A pull cord of 0.6 mm runs in a nylon liner, 2 mm outside and 1 mm inside, and the liner's end pushes with 44 N for as long as the cord is pulled. This end piece must pass that push into a plastic housing, which offers a round seat 3.8 mm wide and 3 mm deep with a 1.6 mm hole going on from the middle of its floor for the cord. The cord slides through it thousands of times and may bend slightly where it leaves; 50 pieces are needed a year.

Set straight on the seat, the liner would stand over a 1.6 mm hole with only 1.1 mm² of its wall supported, at 39 MPa. Nylon would creep into the hole. The ferrule gives it a flat floor with a 1 mm eye, so the whole wall of 2.4 mm² bears, at 19 MPa. Below, about 6 mm² of brass presses on the plastic with 7 MPa.

Brass turns cleanly and polishes well for the cord. The piece is 3.6 mm across, which leaves room for glue in the seat, and 5 mm long. The floor is 1.5 mm thick, and the 2.05 mm bore above it guides the liner over 3.5 mm.

The eye's outer mouth is countersunk to 1.4 mm and the piece is tumbled, so the cord doesn't rub on a sharp edge.

CAD program (OpenSCAD, mm):

```openscad
// Liner ferrule.

$fn = 96;

EDGE_BREAK = 0.2;
FERRULE_D = 3.6;
FERRULE_L = 5;
FERRULE_BORE = 2.05;
FERRULE_FLOOR = 1.5;
FERRULE_EYE = 1;
FERRULE_MOUTH = 1.4;
eps = 0.01;

// Upright rod with both end edges chamfered
module chamfered_rod(d, length, c) {
    hull() {
        cylinder(d = d - 2 * c, h = length);
        translate([0, 0, c])
            cylinder(d = d, h = length - 2 * c);
    }
}

// 90 degree countersink, opening at z = 0 and narrowing upwards
module countersink(d) {
    translate([0, 0, -eps])
        cylinder(r1 = d / 2 + eps, r2 = 0, h = d / 2 + eps);
}

difference() {
    chamfered_rod(FERRULE_D, FERRULE_L, EDGE_BREAK);

    translate([0, 0, FERRULE_FLOOR])
        cylinder(d = FERRULE_BORE, h = FERRULE_L);

    translate([0, 0, -eps])
        cylinder(d = FERRULE_EYE, h = FERRULE_FLOOR + 2 * eps);

    countersink(FERRULE_MOUTH);
}
```
